Below the top deck of a tube rack, a second deck must keep 60 glass tubes of 18 mm diameter from leaning; it carries no weight, only their sideways push, and meets solvent splashes. With its upper face as datum, the tubes stand in 12 columns at 23 mm and 5 rows at 24 mm, the top deck's underside is 25.5 mm above, and that deck's side folds are 124 mm apart inside and end 14 mm above, while its end tabs end 1.5 mm above. The two end plates are already fixed 280 mm apart when this deck comes in from the side and is raised into place, and each has 2 mm locating holes 38 mm either side of centre, 8 mm below the datum; yearly need, 600.

Because the frame is already closed, the deck must be slightly short. Its tabs measure 279.7 mm over their outer faces, which leaves 0.15 mm at each end, little enough for spot welding to close.

I fold it from laser-cut 1 mm 304. The 19 mm holes match the tubes' grid with 1 mm of clearance. The long edges fold up, because there they can nest inside the top deck's folds: at 123.2 mm wide the deck has 0.4 mm of play a side. They rise 23 mm above the upper face, overlap those folds by 9 mm and stop 2.5 mm under the top deck. They also stiffen the sheet, which the holes leave with webs of 4 and 5 mm.

The four weld tabs fold down, away from the tabs above. They are 13.5 mm deep, with 2 mm pilot holes that pin the deck in line before welding.

The part in build123d (millimetres):

```python
"""Guide deck."""

from build123d import *

SPAN = 280  # between the end plates
END_PLAY = 0.15  # this deck's tabs stand this far off each plate
INNER_SPAN = SPAN - 2 * END_PLAY
SHEET = 1  # this deck and the top deck
BEND_R = 1
RELIEF_W, RELIEF_PAST = 2, 0.5
HOLE_D, COLUMNS, ROWS, PITCH_X, PITCH_Y = 19, 12, 5, 23, 24
TOP_W = 126
GUIDE_FLANGE = 24
NEST_PLAY = 0.4
GUIDE_W = TOP_W - 2 * (SHEET + NEST_PLAY)
DECK_L = SPAN - 2 * SHEET
TAB_Y, TAB_W, TAB_R, GUIDE_TAB = 38, 26, 2, 13.5
PILOT_D = 2
GUIDE_PILOT = 8
FROM_BASE = (Align.CENTER, Align.MIN)


def channel(width, depth, radius):
    """Section of a sheet with both edges folded up, its back on the x axis."""
    with BuildSketch() as section:
        Rectangle(width, depth, align=FROM_BASE)
        with Locations((0, SHEET)):
            Rectangle(width - 2 * SHEET, depth, align=FROM_BASE, mode=Mode.SUBTRACT)
        fillet(section.vertices().group_by(Axis.Y)[1], radius)
        fillet(section.vertices().group_by(Axis.Y)[0], radius + SHEET)
    return section.sketch


def reliefs(span):
    """Round-cornered reliefs on both sides of each weld tab, seen from above."""
    depth = BEND_R + SHEET + RELIEF_PAST
    with BuildSketch() as slots:
        with GridLocations(span, 2 * TAB_Y, 2, 2), GridLocations(0, TAB_W + RELIEF_W, 1, 2):
            RectangleRounded(2 * depth, RELIEF_W, RELIEF_PAST)
    return slots.sketch


def weld_tabs(span, depth, pilot):
    """Four tabs, each with a pilot hole, folded down from a deck whose upper face is z = 0."""
    with BuildPart() as tabs:
        with BuildSketch(Plane.XZ.offset(TAB_Y)):
            add(channel(span, depth, BEND_R), rotation=180)
        extrude(amount=TAB_W / 2, both=True)
        fillet(tabs.edges().filter_by(Axis.X).group_by(Axis.Z)[0], TAB_R)
        with BuildSketch(Plane.YZ), Locations((-TAB_Y, -pilot)):
            Circle(PILOT_D / 2)
        extrude(amount=span, both=True, mode=Mode.SUBTRACT)
        mirror(about=Plane.XZ)
    return tabs.part


def tube_holes():
    with BuildSketch() as holes:
        with GridLocations(PITCH_X, PITCH_Y, COLUMNS, ROWS):
            Circle(HOLE_D / 2)
    return holes.sketch


with BuildPart() as deck:
    with BuildSketch(Plane.YZ), Locations((0, -SHEET)):
        add(channel(GUIDE_W, GUIDE_FLANGE, BEND_R))
    extrude(amount=DECK_L / 2, both=True)
    with GridLocations(INNER_SPAN, 2 * TAB_Y, 2, 2):
        Box(2 * (BEND_R + SHEET), TAB_W, 2 * SHEET, mode=Mode.SUBTRACT)
    add(weld_tabs(INNER_SPAN, GUIDE_TAB, GUIDE_PILOT))
    with BuildSketch():
        add(reliefs(INNER_SPAN))
        add(tube_holes())
    extrude(amount=-SHEET, mode=Mode.SUBTRACT)

result = deck.part
```
